Children pose this toy robot's left arm, a bent arm with a claw that points forward, by turning it on a fixed 2 mm steel rod, and it has to stay where it is set. The rod ends 7.8 mm outside the torso wall and has two grooves, 0.8 mm wide and 1.7 mm in diameter, centred 2.4 and 4.4 mm from its tip; a straight lug on the wall, 1.35 mm thick and 3.9 mm high, has round ends, centred 8.5 mm from the rod's axis, at 13.4° and 50.6° behind straight down. Because a key of 9.5 mm radius turns beside the wall, 33 mm below the axis and 7 mm behind it, the upper arm may turn only from 21° ahead of straight down, over the top, to 5° below level at the back, and 200,000 arms a year are wanted.

The arm must grip, turn and stop, all in one moulding. PP stands repeated turning on steel and stretches over a small undercut, so it needs no clip.

The hub's bore is 1.9 mm on the 2 mm rod, and that squeeze gives the friction. It is 7 mm deep and bottoms on the rod's tip, which leaves 0.8 mm to the wall. Two beads of 1.81 mm lie in the grooves. They are under 5 % smaller than the bore, so they strip off the mould's pin.

The body is a hollow form with 1 mm walls, open toward the torso. The shoulder disc, 24 mm across, leaves room inside for the lug, which enters it by 2 mm. Two ribs, 0.9 mm thick and 27° to either side of the upper arm, meet the lug's ends at the two limits, so the stop is hidden.

The elbow is 31 mm below the shoulder, and the claw 26 mm ahead of it. Drafted sides let the arm leave a plain mould.

The part in FreeCAD (millimetres):

```python
"""Left arm."""

import math
import FreeCAD as App
import Part
from FreeCAD import Vector

DRAFT = 1
UPPER_ARM = 31
FOREARM = 26
SHOULDER_D, ELBOW_D, CLAW_D, CLAW_BORE, CLAW_GAP, CLAW_TURN = 24, 16, 21.5, 10, 5, 10
ARM_WALL, ARM_T, BAR_T, CLAW_T, BAR_W, CAP_STEP, CAP_H = 1, 5.5, 4, 6.2, 10, 2.5, (2.4, 1.5)
HUB_D, HUB_OUT, HUB_BORE, HUB_DEPTH = 5, 1.1, 1.9, 7
GROOVES_AT = (1.5, 3.5)
GROOVE_W = 0.8
HUB_BEAD_D = 1.81
STOP_RIB_T = 0.9
STOP_RIB_ANGLE = 27
ELBOW, CLAW = Vector(0, -UPPER_ARM, 0), Vector(-FOREARM, -UPPER_ARM, 0)
Z = Vector(0, 0, 1)


def tapered_disc(radius, height, taper, base=Vector(0, 0, 0)):
    """A round body that narrows upward by the taper angle."""
    return Part.makeCone(radius, radius - height * math.tan(math.radians(taper)), height, base)


def tapered_prism(corners, height, taper):
    """A prism on z = 0 that narrows upward by the taper angle; its corners run counterclockwise."""
    inset = height * math.tan(math.radians(taper))
    bottom = [Vector(x, y, 0) for x, y in corners]
    top = []
    for i, corner in enumerate(bottom):
        u = (corner - bottom[i - 1]).normalize()
        v = (bottom[(i + 1) % len(bottom)] - corner).normalize()
        top.append(corner + (v - u) * (inset / u.cross(v).z) + Vector(0, 0, height))
    wires = [Part.makePolygon(points + points[:1]) for points in (bottom, top)]
    return Part.makeLoft(wires, True, True)


def box_corners(x0, x1, y0, y1):
    return [(x0, y0), (x1, y0), (x1, y1), (x0, y1)]


def fillet_top(shape, height, radius):
    return shape.makeFillet(radius, [e for e in shape.Edges if e.CenterOfMass.z > height - 0.01])


def arm_form(inset):
    """The left arm on its inner face, z outward: its outside, or with an inset the pockets that core it."""
    parts = []
    for centre, d, cap in ((Vector(0, 0, 0), SHOULDER_D, CAP_H[0]), (ELBOW, ELBOW_D, CAP_H[1])):
        for radius, height in ((d / 2, ARM_T), (d / 2 - CAP_STEP, ARM_T + cap)):
            disc = tapered_disc(radius - inset, height - inset, 2 * DRAFT, centre)
            # The seam lies where a stop rib covers it
            disc.rotate(centre, Z, STOP_RIB_ANGLE - 90)
            parts.append(fillet_top(disc, height - inset, 0.4 if inset else 0.9))

    # The claw opens along +x, then turns into place
    height = CLAW_T - inset
    gap = CLAW_GAP / 2 + inset
    claw = tapered_disc(CLAW_D / 2 - inset, height, DRAFT)
    claw = claw.cut(tapered_disc(CLAW_BORE / 2 + inset, height, -DRAFT))
    claw = claw.cut(tapered_prism(box_corners(0, CLAW_D, -gap, gap), height, -DRAFT))
    if not inset:
        claw = fillet_top(claw, height, 1)
    claw.rotate(Vector(0, 0, 0), Z, 180 + CLAW_TURN)
    claw.translate(CLAW)
    parts.append(claw)

    wide, half = BAR_W / 2 + 1.5 - inset, BAR_W / 2 - inset
    upper_arm = [(-half, -UPPER_ARM), (half, -UPPER_ARM), (wide, 0), (-wide, 0)]
    forearm = box_corners(-(FOREARM - CLAW_D / 2 + 2.5), 0, -UPPER_ARM - half + 0.5, -UPPER_ARM + half - 0.5)
    for corners in (upper_arm, forearm):
        parts.append(tapered_prism(corners, BAR_T - inset, 2 * DRAFT))
    return parts[0].multiFuse(parts[1:]).removeSplitter()


def make_left_arm():
    arm = arm_form(0).cut(arm_form(ARM_WALL))
    inside = [tapered_disc(HUB_D / 2 - 0.15, HUB_OUT + ARM_T + CAP_H[0] - 1, -DRAFT, Vector(0, 0, -HUB_OUT))]
    # Two ribs meet the lug on the shell
    for reach, height in ((SHOULDER_D / 2, ARM_T), (SHOULDER_D / 2 - CAP_STEP, ARM_T + CAP_H[0])):
        for side in (-1, 1):
            corners = box_corners(0, reach - ARM_WALL * 0.75, -STOP_RIB_T / 2, STOP_RIB_T / 2)
            rib = tapered_prism(corners, height - ARM_WALL / 2, -DRAFT / 2)
            rib.rotate(Vector(0, 0, 0), Z, side * STOP_RIB_ANGLE - 90)
            inside.append(rib)
    arm = arm.multiFuse(inside).removeSplitter()
    # The bore grips the rod, so that the arm stays where it is set. A low bead, which strips from the mould at 5 %, lies in each of the rod's grooves
    r, half = HUB_BORE / 2, GROOVE_W / 2
    beads = [corner for z in GROOVES_AT for corner in ((r, z - half), (HUB_BEAD_D / 2, z), (HUB_BEAD_D / 2, z + half - 0.1), (r, z + half))]
    bore = turned([(r + 0.3, -HUB_OUT), (r, 0.3 - HUB_OUT), *beads, (r, HUB_DEPTH - HUB_OUT)])
    return arm.cut(bore).removeSplitter()


def turned(profile):
    """A round body along z from its (radius, z) corners; here it cuts the bore."""
    corners = [(0, profile[0][1]), *profile, (0, profile[-1][1]), (0, profile[0][1])]
    half = Part.Face(Part.makePolygon([Vector(x, 0, z) for x, z in corners]))
    return half.revolve(Vector(0, 0, 0), Z, 360)


result = make_left_arm()
Part.show(result)
```
